Oil mist must stay out of the plug pocket in a robot's elbow. The pocket is closed by two steel plates, one above the other, 84 mm wide and 136 high together, with 15 mm outer corners. Each comes off alone.

From the lower left corner: the plates meet at a 1 mm gap at height 83. The casting's opening runs from 8 to 76 across and 8 to 128 up, with 26 mm corners. A cast bar crosses it from 76 to 90 up. Screw bosses fill the strips outside 16 and 68 across, from 67 to 99 up. M5 screws stand at 10 and 74 across, at heights 10, 74, 92 and 126. Cables and sockets pass behind both plates.

The plates can be drawn down to 0.8 mm off the casting. One per robot, 1,500 a year.

The seam between the plates is the likely leak. Two separate gaskets would leave it open, so a single piece lies under both, with a band from 67 to 90 up that crosses behind the gap and rests on the cast bar.

Two windows remain. The lower, 68 by 59, follows the opening's edge and its round corners. The upper, 52 by 36, stays between the screw bosses. Eight 5.5 mm holes pass the screws; the narrowest land beside one is about 3 mm.

The sheet is 1 mm thick, squeezed by a fifth to 0.8. At 50 Shore A it yields to a painted plate without bowing it between screws, and NBR stands oil. It is a flat shape, so one stroke of a steel-rule die cuts outline, windows and holes together and keeps them in register.

CAD program (build123d, mm):

```python
"""Pocket gasket. X runs across and Y up, with the lower left corner at (88, 72); Z runs from the casting to the plates."""

from build123d import *

CLEARANCE = {3: 3.4, 4: 4.5, 5: 5.5, 6: 6.6, 8: 9, 10: 11, 12: 13.5, 14: 15.5, 16: 18}  # ISO 273, medium; but for M16 that gives 17.5
GASKET_T = 1


def grid_of(us, vs):
    return [(u, v) for u in us for v in vs]


POCKET_SEAM = (154.5, 155.5)
POCKET_PLATE = [(88, 72, 15), (172, 72, 15), (172, POCKET_SEAM[0], 2), (88, POCKET_SEAM[0], 2)]
SOCKET_PLATE = [(88, POCKET_SEAM[1], 2), (172, POCKET_SEAM[1], 2), (172, 208, 15), (88, 208, 15)]
POCKET_GASKET = POCKET_PLATE[:2] + SOCKET_PLATE[2:]  # one gasket under both plates and their seam
POCKET_GASKET_WINDOWS = [[(96, 80, 26), (164, 80, 26), (164, 139, 4), (96, 139, 4)], [(104, 162, 4), (156, 162, 4), (156, 198, 12), (104, 198, 12)]]
POCKET_SCREWS, SOCKET_PLATE_SCREWS = (grid_of((98, 162), zs) for zs in ((82, 146), (164, 198)))


def outline(corners):
    """A sketch through corners (u, v) or (u, v, radius)."""
    with BuildSketch() as sketch:
        Polygon(*[corner[:2] for corner in corners], align=None)
        for u, v, radius in (corner for corner in corners if corner[2:] and corner[2]):
            fillet(sketch.vertices().sort_by_distance((u, v, 0))[0], radius)
    return sketch.sketch


def discs(spots, diameter):
    with BuildSketch() as sketch:
        with Locations(*spots):
            Circle(diameter / 2)
    return sketch.sketch


def prism(sketch, plane, start, end, mode=Mode.ADD):
    """Extrudes a sketch between two heights over a plane."""
    return extrude(plane.offset(start) * sketch, end - start, dir=plane.z_dir, mode=mode)


def holed(corners, *patterns):
    """A plate's blank, from its outline and (spots, diameter) of its holes."""
    with BuildSketch() as blank:
        add(outline(corners))
        for spots, diameter in patterns:
            add(discs(spots, diameter), mode=Mode.SUBTRACT)
    return blank.sketch


with BuildPart() as gasket:
    prism(holed(POCKET_GASKET, (POCKET_SCREWS + SOCKET_PLATE_SCREWS, CLEARANCE[5])), Plane.XY, 0, GASKET_T)
    for window in POCKET_GASKET_WINDOWS:
        prism(outline(window), Plane.XY, 0, GASKET_T, Mode.SUBTRACT)

result = gasket.part
```
